Forty of these a year will each hold one servo and one plastic guide between a helicopter's side plates, whose inner faces are 80 mm apart. With the mid-plane and the servo's mid-height as datum, the servo's 40 x 20 mm case, its corners rounded to 2 mm, stands upright 18 mm to one side, with ear holes on a 48 x 10 mm pattern, and its body passes backward through the mount together with a lead outlet, 3.5 mm wide, that sticks out 2 mm from the lower end; the guide sits on the same front face as the ears and takes M3 screws on the mid-plane, 29 and 38 mm up. A stalled servo pushes or pulls with 178 N vertically, on the mid-plane and 22 mm in front of that face.

Everything sits on one front face, so a flat plate does the job: 80 mm wide, 73.5 high and 7 thick, milled from 6061. Seven millimetres gives the servo and guide screws a full M3 thread, and leaves 2 mm on each side of the M3 threads in the plate's ends.

The servo's window is 21 x 41 mm, half a millimetre clear all round. A 4 mm notch at its foot lets the lead outlet through, so the servo can be changed with its lead on. At stall the mount feels 178 N x 25.5 mm = 4.5 N m of tipping about its end screws, which lie in the middle of its thickness. I therefore set the two screws at each end 58 mm apart in height, which keeps this load to about 39 N on each of the four. With its share of the 178 N itself, 45 N, each screw carries about 59 N. A second window, 29 x 43.5 mm, removes metal on the side without a servo.

The model, in CadQuery:

```python
"""Single servo mount. x = 0 is the mid-plane and z points up; the servo's mid-height lies at z = -198, and the front face at y = 62, facing -y."""

import cadquery as cq

HALF = 40  # half the room between the side plates
PITCH = {3: 0.5, 4: 0.7, 5: 0.8, 6: 1.0}
SIDE_THREAD = 7  # depth of the M3 threads that the side plates are screwed to
OUTER_R = 40
STAND_OFF = 6
GUIDE_SCREWS = (-160, -169)
SERVO_L = 40
SERVO_W = 20
SERVO_HOLES = (48, 10)
LEAD_NOTCH = (4, 5.5)
HORN_R = 18
HORN_FACE = 16
SERVO_Z = -198  # middle of the cases
SINGLE_Y, SINGLE_T = OUTER_R + HORN_FACE + STAND_OFF, 7
MOUNT_TOP, MOUNT_FOOT = -154, -227.5
SINGLE_SIDE = [(SINGLE_Y + SINGLE_T / 2, z) for z in (-162, -220)]
SIDES = (1, -1)


def window(u0, u1, v0, v1, r=0):
    block = cq.Workplane("XY").box(u1 - u0, SINGLE_T, v1 - v0, centered=False).translate((u0, SINGLE_Y, v0))
    return block.edges("|Y").fillet(r) if r else block


def side_holes(d, depth, side, spots):
    return cq.Workplane("YZ", origin=(side * HALF, 0, 0)).pushPoints(spots).circle(d / 2).extrude(-side * depth)


def tapped(body, m, depth, side, spots):
    """Blind threads, drilled three pitches deeper."""
    body = body.cut(side_holes(m, depth, side, spots))
    return body.cut(side_holes(m - PITCH[m], depth + 3 * PITCH[m], side, spots))


def servo_window(x):
    return window(x - SERVO_W / 2 - 0.5, x + SERVO_W / 2 + 0.5, SERVO_Z - SERVO_L / 2 - 0.5, SERVO_Z + SERVO_L / 2 + 0.5, 2.5)


def lead_notch(x):
    w, reach = LEAD_NOTCH
    return window(x - w / 2, x + w / 2, SERVO_Z - SERVO_L / 2 - 0.5 - reach, SERVO_Z, 1.6)


def servo_screws(x):
    return [(x + a * SERVO_HOLES[1] / 2, SERVO_Z + b * SERVO_HOLES[0] / 2) for a in SIDES for b in SIDES]


screw_holes = (
    cq.Workplane("XZ", origin=(0, SINGLE_Y, 0))
    .pushPoints(servo_screws(HORN_R) + [(0, z) for z in GUIDE_SCREWS])
    .circle(3 / 2)
    .extrude(-SINGLE_T)
)

mount = (
    window(-HALF, HALF, MOUNT_FOOT, MOUNT_TOP)
    .cut(servo_window(HORN_R))
    .cut(lead_notch(HORN_R))
    .cut(window(-29, 0, MOUNT_FOOT + 7, GUIDE_SCREWS[1] - 8, 6))
    .cut(screw_holes)
)
for side in SIDES:
    mount = tapped(mount, 3, SIDE_THREAD, side, SINGLE_SIDE)

result = mount
```
